- Purpose: meet furniture first when a round cleaning robot bumps into it, without marking either.
- The robot weighs up to 2.9 kg and arrives at 0.29 m/s, about 0.12 J a hit, many times a day.
- Carrier: the outer wall of a bumper, 167.4 mm in radius at 24 mm above the floor, leaning in by 0.6 degrees. Free height on it: 16 to 39 mm.
- Above that, a sensor window stands 0.7 mm proud of the wall and must not be struck by flat furniture.
- To the sides, nothing may reach more than 169 mm from the centre line, because the sweeping bristles end at 170 mm.
- Indoor light, dust, damp and floor cleaner.
- 50,000 a year.

EPDM takes repeated knocks, light and cleaner without cracking. The strip is pressed and cured on a conical core, so it already has the wall's curve and lean and doesn't try to straighten once bonded.

It is 3.2 mm thick, which puts its face 2.5 mm beyond the window. Its height is 9.5 mm at the wall, from 24 to 33.5 mm above the floor. The edges slope in by about 0.5 mm, which helps it out of the mould.

The side limit sets where it ends. Carried right round to the flank, it would reach 170.6 mm from the centre line, past the bristles. It stops 31 mm ahead of the body's axis instead, where its outer face is only 167.8 mm out.

The part in CadQuery (millimetres):

```python
"""Rubbing strip."""

import math
import cadquery as cq

DRAFT = 0.6
LEAN = math.tan(math.radians(DRAFT))
RADIUS = 167.5
SKIRT_Z = 18
RUB_Z, RUB_Y, RUB_T = (24, 33.5), 31, 3.2


def wall_r(z):
    """The body's outer radius at a height."""
    return RADIUS - (z - SKIRT_Z) * LEAN


def band(z, r_in, r_out, bevel):
    """A strip on the drafted wall: radii are measured from the wall's face, and its edges lean by bevel."""
    (z0, z1), lean = z, bevel * (r_out - r_in)
    return [(wall_r(z0) + r_in, z0), (wall_r(z0 + lean) + r_out, z0 + lean), (wall_r(z1 - lean) + r_out, z1 - lean), (wall_r(z1) + r_in, z1)]


ahead = cq.Workplane("XY", origin=(0, RUB_Y, 0)).box(400, 200 - RUB_Y, 100, centered=(True, False, False))

strip = (
    cq.Workplane("XZ")
    .polyline(band(RUB_Z, 0, RUB_T, 0.15))
    .close()
    .revolve(360, (0, 0, 0), (0, 1, 0))
    .intersect(ahead)
)

result = strip
```
